A robot's controller exchanges programs by infrared light through one end of its case, and this piece closes that opening and hides the emitter and receiver behind it. It sits in a recess along the case's top edge: 48.1 mm wide, 5.2 mm deep from the end face and 4.0 mm high from floor to case top, with a floor only beyond 12.1 mm either side of the middle. A notch in the middle of the recess's back wall is 6.3 mm wide and runs 3.95 mm further in, at full height. Below the floor, the 1.4 mm end wall has an opening 24.3 mm wide and 4.9 mm deep, through which the light passes. It carries no load and is used dry and indoors. One is needed.

The piece has to look black and still pass infrared, so I print it in clear resin with a black dye that lets those wavelengths through. The light should cross as little dyed resin as possible. A pane only 1.4 mm thick therefore hangs into the opening, 24 mm wide and 4.8 mm deep, flush with the wall on both sides.

The body above it is 47.8 x 5.1 x 4 mm, which leaves 0.15 mm at each end and 0.1 mm at the back, and ends level with the case top. A tongue 6 mm wide reaches 3.8 mm into the notch with 0.15 mm a side and centres the piece while the glue sets on the two side ledges. The outer top edge is rounded to 2.5 mm, and only once the tongue is joined to the body. The tongue starts inside the body 1.4 mm behind the end face, and if it were added after the rounding, its corner would stand up to 0.25 mm out over the middle 6 mm. Printed top up, it comes out in one piece.

The part in build123d (millimetres):

```python
"""Infrared window. Glued on its seat, where its tongue places it.

x runs from the case's middle, so the case's end face lies at x = -47.9; z = 0 is the recess's floor.
PORT_TOP, EYE_Z and the pane's sill are heights above the case's underside."""

from build123d import *

PITCH = 8
GAP = 0.1  # every side stands this far inside its pitch
CASE_L = 12 * PITCH - 2 * GAP
PORT_TOP = 35.2
TOP_WALL = 1.4
EYE_X, EYE_W, EYE_Z, EYE_TONGUE = -42.7, 48, 31.2, (7.6, 6)  # infrared window; its tongue is centred on its back
EYE_PANE = (24, 26.4)  # width and sill of the pane in front of the emitter and the receiver


def slab(length, width, z0, z1, at=(0, 0)):
    """A block between two heights."""
    with BuildPart() as part, Locations((*at, (z0 + z1) / 2)):
        Box(length, width, abs(z1 - z0))
    return part.part


depth, height = EYE_X + CASE_L / 2 - GAP, PORT_TOP - EYE_Z
with BuildPart() as part:
    add(slab(depth, EYE_W - 2 * GAP, 0, height, (-CASE_L / 2 + depth / 2, 0)))
    add(slab(*EYE_TONGUE, 0, height, (EYE_X, 0)))
    fillet(part.faces().sort_by(Axis.Z)[-1].edges().sort_by(Axis.X)[0], 2.5)  # after the tongue, whose corner would stand out of it
    add(slab(TOP_WALL, EYE_PANE[0], 0, EYE_PANE[1] - EYE_Z, ((TOP_WALL - CASE_L) / 2, 0)))

result = part.part
```
